Four bought castors support a robot's chassis plate, but they are too short to reach it. A block fills the space at each one.

Take the castor's swivel axis as datum, with heights above the floor.

- The plate's underside is at 120 mm. It has two countersunk M6 clearance holes, 21 mm either side of the axis along the travel.
- The castor seats at 70 mm. Its stem is M12 × 25 and its collar 24 mm across flats.
- A screw head 14 mm across sits under the plate, 38 mm inboard of the axis.
- The outer skin is 48 mm outboard.
- Worst load: 380 N upward, 15 mm off the axis, with 100 N sideways at the floor.
- Robots built: 60 a year, so 240 blocks.

The height is given: 120 − 70 = 50 mm. What remains is a footprint that resists tipping and fits beside the screw head.

I saw 55 mm square aluminium bar to length. The bar's own sides need no machining, so only the holes are left to make. The inboard side lies 27.5 mm from the axis and clears the screw head by 3.5 mm.

The moment at the plate is 380 × 15 + 100 × 120 = 17,700 N mm. Across the line of the screws the block pivots on its edge, 27.5 mm away, so each M6 screw takes about 320 N. That is light for a thread 13 mm deep in aluminium.

The M12 thread runs 28 mm deep from below, 3 mm more than the stem, so the collar seats before the stem bottoms. It lies between the two M6 holes and meets neither.

The model, in CadQuery:

```python
"""Castor block. z = 0 is the castor's seat, 70 mm above the floor."""

import cadquery as cq

PITCH = {3: 0.5, 4: 0.7, 5: 0.8, 6: 1, 8: 1.25, 12: 1.75}
CORE = {3: 2.5, 4: 3.3, 5: 4.2, 6: 5, 8: 6.8, 12: 10.2}
RUN_OUT = 3  # pitches of core hole under a blind thread
CHASSIS_Z = 120
CASTOR_H = 70
CASTOR_STEM = (12, 25)
CASTOR_BLOCK = 55
CASTOR_PITCH = 42
CASTOR_BLOCK_HOLES = [(x * CASTOR_PITCH / 2, 0) for x in (-1, 1)]


def drill(part, face, d, points, depth):
    return part.faces(face).workplane(origin=(0, 0, 0)).pushPoints(points).hole(d, depth)


def tap(part, face, d, points, depth):
    """Blind threads."""
    part = drill(part, face, d, points, depth)
    return drill(part, face, CORE[d], points, depth + RUN_OUT * PITCH[d])


side = CASTOR_BLOCK
p = cq.Workplane("XY").box(side, side, CHASSIS_Z - CASTOR_H, centered=(True, True, False))
p = tap(p, "<Z", CASTOR_STEM[0], [(0, 0)], CASTOR_STEM[1] + 3)
p = tap(p, ">Z", 6, CASTOR_BLOCK_HOLES, 13)

result = p
```
